- Back, cheeks and hood of the open compartment in which a suitcase stands on a delivery robot. Visible from behind; wet cases rub on it.
- Datum (mm): floor under the axle's middle, x right, y ahead.
- Case: 360 wide, 240 deep, top at z=1014, middle at x=40, y=-132; it goes in from the rear.
- Below, a deck tray ends at z=559.4: inner faces x=±222, outer ±249.
- Behind, two uprights at x=±110 have their rear faces at y=280; spacers fill what is left.
- Above, the crown slopes at 41 degrees through y=0, z=1054. Two M4 screws with 12 mm washers go up into it at (±128,58), and may be 1.75 off.
- Outside, the cheeks end 4 mm short of a front shell, whose edge is at y=232 at the foot; the hood ends at y=-4, where a light arch begins.
- Straps, up to 20 wide, cross the hood's edge at x=±143 and loop round 4 mm pins at y=-9, which are held inside the hood and slant ahead by 1 in 10 toward their outer ends.
- 20 a year, with little money for tools.

Twenty a year and a piece about half a metre wide and high call for vacuum forming: one tool, ABS sheet, 4 mm wall. It is formed over a tool of its back, so the wall's thinning shows on the open side and not in the fit to the spacers.

The shape has to leave that tool. Each cheek is a hollow fin, open to the front, whose inner face opens by 1.5 degrees toward the rear and whose outer face closes in by 1.2. Corners inside the compartment are 52 in radius, which keeps the sheet from thinning there, and the rim is rounded by 9. Between the cheeks more than 420 mm remains for a 360 mm case. As it stands 40 to the right, its side at x=220 would meet the upper part of the right cheek, but its front at y=-12 stays just behind that cheek.

Edges are routed afterwards. The lower one stops at z=560.6, which leaves a 1.2 seam above the tray that can be filled. The hood's screw holes are 7.5 for M4, which gives the 1.75 of float. Two notches, 30 wide with round ends, let the straps in. They end at y=0, which leaves a 20 mm strap 2 mm for its thickness ahead of the pin.

The part in CadQuery (millimetres):

```python
"""Liner."""

import math
import cadquery as cq

SIDES = (-1, 1)


def tan(degrees):
    return math.tan(math.radians(degrees))


FLOAT_HOLE = 7.5
WALL = 4
SEAM = 1.2
SKIRT_HALF = 253
WAIST_Z, WAIST_OUT, LEAN = 220, 5, 1.5  # the upper body stands out at the waist, and leans in from there
RIM_Z, RIM_WIDTH, RIM_R, BROW_Z = 510, 27, 9, 443
SPLIT_Z = 560  # seam between deck tray and liner
BOW, SHOULDER_R, HOOD_SLOPE, HOOD_Z = 28, 82, 41, 1054  # the hood's slope passes HOOD_Z over the axle
HOLLOW_R, CHEEK_DRAFT, CHEEK_FLUSH_Y = 52, 1.2, 215  # the cheeks' outer faces close in toward the rear
LINER_EDGE_Y, HOOD_SEAM_Y = -4, 20  # the light arch lies between these


def on_hood(y, radius=0):
    return (y, HOOD_Z + y * tan(HOOD_SLOPE), radius)


HOOD = [(360, 400, 0), on_hood(360), on_hood(-330), (-330, 400, 0)]
UNDER_RIM = [(-330, RIM_Z, 0), (174, RIM_Z, 70), (180, 770, 500), (95, 955, 150), (-100, 1065, 0), (-100, 1500, 0), (500, 1500, 0), (500, 200, 0), (-330, 200, 0)]
GREY = [(-330, BROW_Z, 0), (-192, BROW_Z, 200), (-10, 380, 200), (152, 380, 110), (228, 505, 150), (228, 770, 600), (128, 975, 120), (HOOD_SEAM_Y, 1035, 14), (HOOD_SEAM_Y, 1400, 0), (-330, 1400, 0)]
LIGHT = [(200, 950, 0), (128, 950, 20), (90, 980, 100), (LINER_EDGE_Y, 1024, 10), (LINER_EDGE_Y, 1400, 0), (200, 1400, 0)]
HOLLOW = [(272, 400, 0), (256, 760, 500), (150, 985, 90), (-200, 1005, 0), (-200, 400, 0)]
NOTCH_R = 15
NOTCH_HOOD_X = 143
HOOD_NOTCH_Y = 0  # the bottom of the notches in the hood
HOOD_SCREW_X, HOOD_SCREW_Y = 128, 58


def half_width(z):
    return SKIRT_HALF + WAIST_OUT - (z - WAIST_Z) * tan(LEAN)


def rounded(before, corner, after, radius, inset):
    """Start, middle and end of the arc that rounds a corner, or the sharp corner alone, drawn in by inset."""
    back, on = (before - corner).normalized(), (after - corner).normalized()
    half = back.getAngle(on) / 2
    middle = (back + on).normalized()
    turn = math.copysign(1, on.cross(back).z)  # -1 where the outline turns inward
    corner = corner + middle * (turn * inset / math.sin(half))
    if not radius:
        return (corner,)
    radius -= turn * inset
    return corner + back * (radius / math.tan(half)), corner + middle * (radius * (1 / math.sin(half) - 1)), corner + on * (radius / math.tan(half))


def outline(corners, inset=0.0, x=0.0):
    """A closed side view at x from corners (y, z, radius), drawn in by inset all round."""
    if sum((b[0] - a[0]) * (b[1] + a[1]) for a, b in zip(corners, [*corners[1:], corners[0]])) > 0:
        corners = corners[::-1]
    spots = [cq.Vector(u, v, 0) for u, v, _ in corners]
    bends = [rounded(spots[k - 1], spot, spots[(k + 1) % len(spots)], corners[k][2], inset) for k, spot in enumerate(spots)]
    start = bends[0][-1]
    view = cq.Workplane("YZ", origin=(x, 0, 0)).moveTo(start.x, start.y)
    for bend in [*bends[1:], bends[0]]:
        view = view.lineTo(bend[0].x, bend[0].y)
        if len(bend) > 1:
            view = view.threePointArc(bend[1], bend[2])
    return view.close()


def across(corners, inset=0.0):
    """A side view drawn right across the robot."""
    return outline(corners, inset).extrude(300, both=True)


def beyond(origin, normal, offset=0.0):
    """A large block that stands on a plane, for trimming."""
    return cq.Workplane(cq.Plane(origin=origin, normal=normal)).workplane(offset=offset).rect(3000, 3000).extrude(1000)


def rim_edges(body, inset):
    """The sharp edges that the rim shares with the outer faces and with the hollow."""
    line = outline(UNDER_RIM, inset).val()

    def on_rim(edge):
        return all(line.distance(cq.Vertex.makeVertex(0, p.y, p.z)) < 0.01 for p in edge.positions([0, 0.3, 0.7, 1]))

    def on_seam(edge):
        start, end = edge.startPoint(), edge.endPoint()
        return abs(start.z - end.z) < 0.01 and abs(start.z - SPLIT_Z) < 30

    rim = [face for face in body.faces().vals() if all(on_rim(edge) for edge in face.Edges())]
    edges = [edge for face in rim for edge in face.Edges()]
    return [edge for edge in edges if sum(edge.isSame(other) for other in edges) == 1 and not on_seam(edge)]


def hood(inset):
    """The crown's rear slope, running straight on, lofted with a bow between the leaning sides, its shoulders rounded."""
    reach = half_width(0) + 4
    sections = [outline(HOOD, inset + BOW * (x / reach) ** 2, x).val() for x in (-reach, 0, reach)]
    body = cq.Workplane(obj=cq.Solid.makeLoft(sections))
    for side in SIDES:
        body = body.cut(beyond((side * half_width(0), CHEEK_FLUSH_Y, 0), (side, -tan(CHEEK_DRAFT), tan(LEAN)), -inset))
    return (
        body.edges()
        .filter(lambda e: abs(e.Center().x) > 100 and abs(e.Center().y) < 280 and e.Center().z > 1000)
        .fillet(SHOULDER_R - inset)
    )


def hollow(outset):
    """The liner's hollow, which faces the load."""
    half = half_width(SPLIT_Z) - RIM_WIDTH + outset
    body = across(HOLLOW, -outset)
    for side in SIDES:  # the cheeks lean as the sides do, and open toward the rear
        body = body.cut(beyond((side * half, 195, SPLIT_Z), (side, tan(LEAN), tan(LEAN))))
    return (
        body.edges()
        .filter(lambda e: abs(e.Center().x) > 100 and e.Center().y > -150 and e.Center().z > 450)
        .fillet(HOLLOW_R + outset)
    )


def liner_body(inset):
    body = (
        hood(inset)
        .intersect(across(UNDER_RIM, inset))
        .cut(beyond((0, 0, SPLIT_Z - 8 - inset / 2), (0, 0, -1)))
        .cut(hollow(inset))
    )
    return body.newObject(rim_edges(body, inset)).fillet(RIM_R - inset)


def hood_notches():
    """Strap notches, open toward the rear."""
    return (
        cq.Workplane("XY", origin=(0, 0, 1000))
        .pushPoints([(side * NOTCH_HOOD_X, HOOD_NOTCH_Y - 30) for side in SIDES])
        .slot2D(60, 2 * NOTCH_R, 90)
        .extrude(100)
    )


def hood_screws():
    """Screw holes under the hood, square to the top of the hollow."""
    corner, end = [cq.Vector(0, y, z) for y, z, _ in HOLLOW[2:4]]
    way = (end - corner).normalized()
    spot = corner + way * (cq.Vector(0, HOOD_SCREW_Y, 990) - corner).dot(way)
    return (
        cq.Workplane(cq.Plane(origin=spot, xDir=(1, 0, 0), normal=(0, way.z, -way.y)))
        .pushPoints([(side * HOOD_SCREW_X, 0) for side in SIDES])
        .circle(FLOAT_HOLE / 2)
        .extrude(8)
    )


def beyond_liner():
    """What lies ahead of the liner's outer edge."""
    return (
        across([(-100, SPLIT_Z - 20, 0), (400, SPLIT_Z - 20, 0), (400, 1350, 0), (-100, 1350, 0)])
        .cut(across(GREY))
        .union(across(LIGHT))
    )


def make_liner():
    return (
        liner_body(0)
        .cut(beyond((0, 0, SPLIT_Z + SEAM / 2), (0, 0, -1)))
        .cut(beyond((0, 300, 0), (0, 1, 0)))
        .cut(liner_body(WALL))
        .cut(beyond_liner().cut(hollow(WALL + 6)))
        .cut(hood_notches())
        .cut(hood_screws())
    )


result = make_liner()
```
